- Swings a loaded platform 15° each way, up to 70 times a minute, passing 6.2 N m from a belt pulley.
- Datum: y = 0 midway between two frame plates, whose inner faces are at ±26.
- Two bearings, bore 15 mm, 9 mm wide. Their inner rings start at y = -25 and y = 26 and run outwards.
- Platform bracket: 46 mm wide, centred at y = 0, its flat underside 6 mm above the axis, with M5 screws at y = ±14.
- Pulley: bore 12 mm, 4 x 4 x 20 mm key, hub end at y = 39, belt centred at y = 57. The belt pulls 200 N sideways.
- A 2 mm sensor flag starts at y = -44 and runs outwards. Its hole is 13.1 mm, cut to 8.1 mm across flats; it must sit at a fixed angle to the bracket and is held by an M5 screw and washer.
- Yearly need: 1,500.

Turning from C45 bar gives all the diameters on one axis; the bearing and pulley seats are then ground. The middle is 20 mm across, and its shoulders set both bearings on their 15 mm journals.

A milled flat, 47 mm long and 6 mm above the axis, is 16 mm wide. It passes the torque to the bracket without relying on screw friction alone. Two M5 threads go through it.

The 12 mm pulley seat is the thinnest loaded place. At the keyway's inner end the belt gives 200 N x 15 mm = 3,000 N mm, or about 23 N/mm² in bending, with about 21 N/mm² from torsion. Both are low for C45.

The front end is 13 mm across and ends in a tenon 8 mm across flats, parallel to the bracket's flat. It is 1.7 mm long, shorter than the 2 mm flag, so the washer clamps the flag and not the shaft.

The part in OpenSCAD (millimetres):

```openscad
// Rock shaft. Along y, in place about the pivot.

$fn = 96;

UPRIGHT_Y = 26;
UPRIGHT_T = 12;
OUTER_Y = UPRIGHT_Y + UPRIGHT_T;
BEARING_BORE = 15;
BEARING_W = 9;
WAVE_T = 1;
FLAG_Y = -44;
TENON_W = 8;
TENON_L = 1.7;
SHAFT_D = 20;
SHAFT_FLAT = 6;
NOSE_D = 13;
SEAT_D = 12;
SHAFT_Y = [FLAG_Y - TENON_L, 66];
SHOULDERS = [WAVE_T - UPRIGHT_Y, UPRIGHT_Y];
JOURNALS = [WAVE_T - UPRIGHT_Y - BEARING_W, OUTER_Y + 1];
KEYWAY_Y = 52;
KEYWAY_L = 20;
KEYWAY_FIT = 3.98;
KEYWAY_DEPTH = 2.5;
SADDLE_W = 46;
SADDLE_SCREW_Y = 14;
SHAFT_FLAT_L = SADDLE_W + 1;
NOSE_HOLE = [12, 15];
BREAK = 0.4;
eps = 0.01;

// A blind tapped hole going down from z = 0.
module tapped_hole(thread, depth, d = 5, drill = 4.2) {
    rotate_extrude()
        polygon([
            [0, eps], [0, -depth - 0.25 * drill], [drill / 2, -depth],
            [drill / 2, -thread], [d / 2, -thread], [d / 2, eps]
        ]);
}

// A box centred in x and y, standing on z = 0.
module box_up(x, y, z) {
    translate([-x / 2, -y / 2, 0]) cube([x, y, z]);
}

// start, end, diameter
steps = [
    [SHAFT_Y[0], JOURNALS[0], NOSE_D],
    [JOURNALS[0], SHOULDERS[0], BEARING_BORE],
    [SHOULDERS[0], SHOULDERS[1], SHAFT_D],
    [SHOULDERS[1], JOURNALS[1], BEARING_BORE],
    [JOURNALS[1], SHAFT_Y[1], SEAT_D]
];

// The outline of one step, its outward end chamfered except on the full diameter.
function step_points(start, end, d) =
    d == SHAFT_D ? [[d / 2, start], [d / 2, end]]
    : end > 0 ? [[d / 2, start], [d / 2, end - BREAK], [d / 2 - BREAK, end]]
    : [[d / 2 - BREAK, start], [d / 2, start + BREAK], [d / 2, end]];

module shaft() {
    difference() {
        rotate([-90, 0, 0])
            rotate_extrude()
                polygon([
                    [0, SHAFT_Y[0]],
                    for (s = steps) each step_points(s[0], s[1], s[2]),
                    [0, SHAFT_Y[1]]
                ]);

        translate([0, 0, SHAFT_FLAT])
            box_up(SHAFT_D + 2 * eps, SHAFT_FLAT_L, SHAFT_D);

        for (y = [-SADDLE_SCREW_Y, SADDLE_SCREW_Y])
            translate([0, y, 0])
                cylinder(h = 2 * SHAFT_D, r = 2.5, center = true);

        // keyway
        hull()
            for (side = [-1, 1])
                translate([0, KEYWAY_Y + side * (KEYWAY_L - KEYWAY_FIT) / 2, SEAT_D / 2 - KEYWAY_DEPTH])
                    cylinder(h = SEAT_D, d = KEYWAY_FIT);

        // a tenon, parallel to the saddle's flat, sets the flag
        for (turn = [0, 180])
            rotate([0, turn, 0])
                translate([0, SHAFT_Y[0], TENON_W / 2])
                    box_up(SHAFT_D, 2 * TENON_L, SHAFT_D);

        translate([0, SHAFT_Y[0], 0])
            rotate([90, 0, 0])
                tapped_hole(NOSE_HOLE[0], NOSE_HOLE[1]);
    }
}

shaft();
```
